Each wheel of a delivery robot has its motor inside and a fixed axle, which lies in an open-topped slot of a swing arm. Something must hold it down there.

From the axle's centre line, at the middle of the arm:
- The arm's flat top is 6.5 mm above. It has four M6 threads, ±15 mm along the arm and ±13 mm along the axle.
- The axle is 16 mm across, with a flat 7 mm above centre. The flat is 7.7 mm wide and 43.4 mm long, and ends in a shoulder at each end.
- The axle must neither turn under 22.5 Nm nor slide out.
- The wheel, 91 mm outboard, can push upward with 1 kN.
- Toward the pivot a lug rises from the arm at 28 mm, leaning 15° away from the axle, with a root radius of 7.5 mm.
- Road salt and water. 1,200 a year, removed and refitted at service.

To turn, the axle must lift the clamp with one edge of its flat, 3.9 mm off centre: 22.5 Nm / 3.9 mm = 5.8 kN. The wheel's upward load levers in another 2.5 kN or so. A plate spanning 30 mm between screws then bends with 8.3 kN × 30 / 4 = 62 Nm. With 5 mm thickness and 43 mm width that is about 350 MPa, and mild steel would stay bent. Wear steel of 450 HB yields only at about 1,200 MPa, and the edge of the flat doesn't dent it.

The plate is 43 mm long along the axle. It fits between the flat's shoulders with 0.2 mm at each end, and so keeps the wheel from sliding out. Along the arm it measures 47 mm, 1.4 mm clear of the lug's root.

It rests on the axle and stays 0.5 mm off the arm, so the screws' whole force grips the axle. That force also bends the plate, and more than the wheel does, as each pair of screws pulls 11.1 mm outside the flat's edge. At the usual 10 Nm, M6 screws of class 8.8 pull with some 10 kN each: 20 kN × 11.1 mm = 222 Nm, or 1,240 MPa, and the plate would yield. So they are tightened to 6 Nm only. At some 6 kN each the plate sees about 740 MPa, to which the wheel's loads add little while it stays pressed on the flat. The 24 kN on the axle are still nearly three times the 8.3 kN that would lift the clamp.

The laser cuts outline and 6.6 mm holes in one go; zinc flake protects it from salt.

CAD program (build123d, mm):

```python
"""Axle clamp. z = 0 is its underside, which lies on the axle's flat, 7 mm above the axle's centre line; x runs along the arm, y along the axle."""

from build123d import *

CLAMP_PITCH, CLAMP_SIZE, CLAMP_T = (30, 26), (47, 43), 5
CLEAR = {3: 3.4, 4: 4.5, 5: 5.5, 6: 6.6, 8: 8.4}


def pane(plane, w, h, r, at=(0, 0)):
    with BuildSketch(plane) as shape, Locations(at):
        RectangleRounded(w, h, r) if 2 * r < h else SlotOverall(w, h)
    return shape.sketch


def discs(plane, d, spots=((0, 0),)):
    with BuildSketch(plane) as shape, Locations(*spots):
        Circle(d / 2)
    return shape.sketch


def level(z):
    return Plane.XY.offset(z)


def bore(plane, d, spots, depth):
    """Holes from that plane down into the piece that is being built."""
    extrude(discs(plane, d, spots), -depth, mode=Mode.SUBTRACT)


SIDES = (1, -1)
CLAMP_SPOTS = [(u * CLAMP_PITCH[0] / 2, v * CLAMP_PITCH[1] / 2) for u in SIDES for v in SIDES]

with BuildPart() as clamp:
    extrude(pane(Plane.XY, *CLAMP_SIZE, 4), CLAMP_T)
    bore(level(CLAMP_T), CLEAR[6], CLAMP_SPOTS, CLAMP_T)

result = clamp.part
```
